The last wheel in a toy gearmotor has to carry its torque out through the case to an open pinion; 40,000 are needed a year. From the mounting face, x = 0 outward, it meets a 10-tooth pinion (module 0.5, shift +0.3) at x −5.3 to −2.1 on an axis 9.5 mm away, with a larger wheel just inboard of that pinion; a 5 mm hole in the case wall at x −2 to 0; a plate with a 5 mm hole up to x 6; the open pinion's cross-shaped bore, 3.31 mm across with 1.86 mm slots, at x 6.1 to 13.9; and a 3.6 mm hole in a plate at x 14 to 20. It must slow the drive 2.8 times, hold and turn a 2 mm steel pin that reaches in to x −1.9 and on which another gear runs loose up to x −5, and bear 0.095 N m at stall, running greased indoors.

Gear and shaft are one acetal moulding, since a separate shaft would need a joint for the full 0.095 N m within a few millimetres.

A ratio of 2.8 asks for 28 teeth, and a shift of −0.3 balances the pinion's and keeps the centres at 9.5 mm. The face is 2.7 mm wide. The teeth take 95 / 7 = 13.6 N, about 34 MPa at the root with a form factor of 0.3.

A 4.8 mm journal runs in the case wall. Beyond it the shaft is a cross, 3.4 mm over ribs of 1.9 mm, which grips the open pinion's bore and ends 1 mm inside the outer face of the far plate, whose hole steadies it. On the 2.7 mm circle through the inner corners, stall gives 25 MPa in shear.

A blind bore of 1.96 mm, 3 mm deep, grips the steel pin. The cross has no draft, because it has to grip along its length, so two slides form it. The gates lie in small wells on the web, clear of the teeth.

The model, in build123d:

```python
"""Output gear. z = 0 is its inner face, at x -4.9 from the mounting face; +z points outward, along +x."""

import math
from functools import cache
from build123d import *

PITCH, THICK, EDGE = 6, 6, 4  # EDGE: from the last hole to the block's side
SHAFT_HOLE = 5
GRIP = 0.04
LEAD_IN = 0.3
CROSS_D, CROSS_RIB = 3.4, 1.9  # the ribs bear 0.095 N m at stall
PLAY = 0.1  # end play of what turns
GATE_WELL_D = 1.4
GATE_WELL = 0.15
JOURNAL = SHAFT_HOLE - 0.2


def half(holes):
    """Half the length of a block with so many holes in a row."""
    return (holes - 1) * PITCH / 2 + EDGE


INNER_X = half(11) + THICK / 2
GEAR_X = INNER_X + THICK / 2 + EDGE
OUTER_X = GEAR_X + EDGE + THICK / 2
OUTER_FACE = OUTER_X + THICK / 2
MODULE = 0.5
WHEEL = 28
SHIFT = 0.3
PIN_D = 2
OUT_PIN_L = 10
OUTPUT_FACE = 2.7
CASE_WALL = 1.4
CASE_FACE_WALL = 2
CASE_RIB = 1.6
CASE_W = 33.6
CAN_D = 20.1
CAN_X = -CASE_W + CASE_WALL + (CAN_D + PLAY) / 2
BAY_X = CAN_X + (CAN_D + PLAY) / 2 + CASE_RIB
OUTPUT_X = -CASE_FACE_WALL - 2 * PLAY - OUTPUT_FACE
OUT_PIN_X = BAY_X - CASE_RIB + PLAY
WEB_GATES = PolarLocations(4, 3)
OUTPUT_L = OUTER_FACE - half(11) - 1
ABOVE = (Align.CENTER, Align.CENTER, Align.MIN)


def cross(across=CROSS_D, rib=CROSS_RIB):
    """The section of the kit's shafts."""
    with BuildSketch() as sketch:
        Rectangle(across + 1, rib)
        Rectangle(rib, across + 1)
        Circle(across / 2, mode=Mode.INTERSECT)
    return sketch.sketch


@cache
def cross_shaft(length, across=CROSS_D, both=False):
    """A length of cross shaft along +z, with a lead-in at its tip or at both ends."""
    r, start = across / 2, LEAD_IN if both else 0
    with BuildPart() as part:
        with BuildSketch(Plane.XZ):
            Polygon((0, 0), (r - start, 0), (r, LEAD_IN), (r, length - LEAD_IN), (r - LEAD_IN, length), (0, length), align=None)
        revolve(axis=Axis.Z)
        extrude(cross(across + 1), amount=length, mode=Mode.INTERSECT)
    return part.part


def gate_wells(gates, z=0):
    """Wells in the face at that height, in which the stubs of pin gates lie."""
    with BuildPart() as part:
        with Locations((0, 0, z)), Locations(*gates):
            Cylinder(GATE_WELL_D / 2, 2 * GATE_WELL)
    return part.part


def teeth(module, count, shift, phase=0):
    """Involute gear outline, 20 degrees; a tooth lies on +x, or a gap if phase is 0.5."""
    pitch_r, pressure = module * count / 2, math.radians(20)
    base, tip, root = pitch_r * math.cos(pressure), pitch_r + module * (1 + shift), pitch_r - module * (1.25 - shift)
    thickness = module * (math.pi / 2 + 2 * shift * math.tan(pressure) - 0.08)
    involute = lambda a: math.tan(a) - a
    flank = lambda r: thickness / (2 * pitch_r) + involute(pressure) - involute(math.acos(min(base / r, 1)))
    start = max(base, root)
    radii = (start, (2 * start + tip) / 3, tip)
    with BuildSketch() as sketch:
        with BuildLine():
            for k in range(count):
                middle, step = 2 * math.pi * (k + phase) / count, 2 * math.pi / count
                at = lambda r, a: (r * math.cos(middle + a), r * math.sin(middle + a))
                for side in (-1, 1):
                    ThreePointArc(*[at(r, side * flank(r)) for r in radii])
                    if root < base:
                        Line(at(root, side * flank(base)), at(base, side * flank(base)))
                ThreePointArc(at(tip, -flank(tip)), at(tip, 0), at(tip, flank(tip)))
                ThreePointArc(at(root, flank(start)), at(root, step / 2), at(root, step - flank(start)))
        make_face()
    return sketch.sketch


with BuildPart() as part:
    extrude(teeth(MODULE, WHEEL, -SHIFT, 0.5), amount=OUTPUT_FACE)
    Cylinder(JOURNAL / 2, -OUTPUT_X, align=ABOVE)
    add(cross_shaft(OUTPUT_L - OUTPUT_X))
    Cylinder((PIN_D - GRIP) / 2, OUT_PIN_X + OUT_PIN_L - OUTPUT_X, align=ABOVE, mode=Mode.SUBTRACT)
    add(gate_wells(WEB_GATES), mode=Mode.SUBTRACT)

result = part.part
```
